A hose of 10 mm outside and 7 mm inside brings farm chemicals down to a spray head. Design the connector that takes it into the head's cover.

Datum: the spray disc's axis, at the cover's top face; z up, in mm. The cover is PP-GF30. It has a recess 31.4 x 8.8 with round ends, 1.5 deep, centred at x 23.7; a channel 5.2 wide runs below it. The connector must close the recess for good and leave the top flush.

The motor housing sits directly on that face. Its flange is 3 thick, with a hole at x 35 that narrows to 8.7. The connector goes up through this hole with the cover, and the hose is pushed on afterwards from above.

Flow is 1.5 L/min. Numbers: 40,000 a year.

The connector has two jobs: to hold a hose and to be the lid of a channel. Made in PP-GF30 like the cover, it can be welded in ultrasonically, which closes the recess without a gasket.

The lid is 30.8 x 8.2 mm, with 0.3 mm to spare all round. With a flat underside it couldn't be trusted to seal, as nothing would start the melt. So a ridge 0.5 mm high and 1 mm wide runs all round, midway on the 1.5 mm rim that rests on the ledge beside the channel. The lid is 1.4 mm thick in the 1.5 mm recess: welded flush, it leaves 0.1 mm under the rim for the melt, and what is over runs out at the rim's two edges.

The barb is wider than the lid and hides its end from above. So the horn must press on the cover from below, while a split nest, closed round the stem under the barb, backs the lid. The weld needs a leak test.

The hole in the housing limits the barb. At 8.4 mm it still passes the 8.7 mm hole, and it stretches the 7 mm hose by a fifth. Below the barb the stem is 7 mm, so the hose closes again behind the edge. The stem rises 22 mm, which leaves 19 mm above the flange for the hose to grip.

The bore narrows from 4.6 to about 4.1 mm, so that its core can be drawn. At 1.5 L/min the liquid moves at about 2 m/s. The hold on the hose needs a pull test.

The model, in CadQuery:

```python
"""Hose nipple. A barb for the 7 mm hose, on the lid that is welded ultrasonically over the cover's channel."""

import math
import cadquery as cq


def tan(angle):
    return math.tan(math.radians(angle))


NIPPLE_X = 35
NIPPLE_H = 22

CHANNEL_X0, CHANNEL_X1 = 9.8, NIPPLE_X + 2.6
CHANNEL_W = 5.2
CHANNEL_R = 2.4
CHANNEL_MID = (CHANNEL_X0 + CHANNEL_X1) / 2
CHANNEL_LID = 1.4  # the recess is 0.1 deeper, for the melt
RIDGE_H = 0.5


def channel(margin):
    """The channel's outline, widened all round by margin."""
    return (
        cq.Sketch()
        .rect(CHANNEL_X1 - CHANNEL_X0 + 2 * margin, CHANNEL_W + 2 * margin)
        .vertices()
        .fillet(CHANNEL_R + margin)
    )


def ridge_side(root, tip):
    """A drafted block under the lid, from its margin at the root to that at the tip."""
    return (
        cq.Workplane("XY", origin=(CHANNEL_MID, 0, -CHANNEL_LID))
        .placeSketch(channel(root), channel(tip).moved(cq.Location(cq.Vector(0, 0, -RIDGE_H))))
        .loft(ruled=True)
    )


# the ridge that starts the weld's melt, 1 wide at its root and 0.1 at its tip
draft = RIDGE_H * tan(42)
ridge = ridge_side(1.25, 1.25 - draft).cut(ridge_side(0.25, 0.25 + draft))

lid = cq.Workplane("XY", origin=(CHANNEL_MID, 0, 0)).placeSketch(channel(1.5)).extrude(-CHANNEL_LID)

barb = (
    cq.Workplane("XZ", origin=(NIPPLE_X, 0, 0))
    .polyline([(0, 0), (3.5, 0), (3.5, 16), (4.2, 16), (3.3, NIPPLE_H), (0, NIPPLE_H)])
    .close()
    .revolve(360, (0, 0), (0, 1))
)

bore_h = NIPPLE_H + CHANNEL_LID
bore = cq.Workplane(
    obj=cq.Solid.makeCone(
        4.6 / 2,
        4.6 / 2 - bore_h * tan(0.6),
        bore_h,
        cq.Vector(NIPPLE_X, 0, -CHANNEL_LID),
        cq.Vector(0, 0, 1),
    )
)

nipple = lid.union(ridge).union(barb).cut(bore)

result = nipple
```
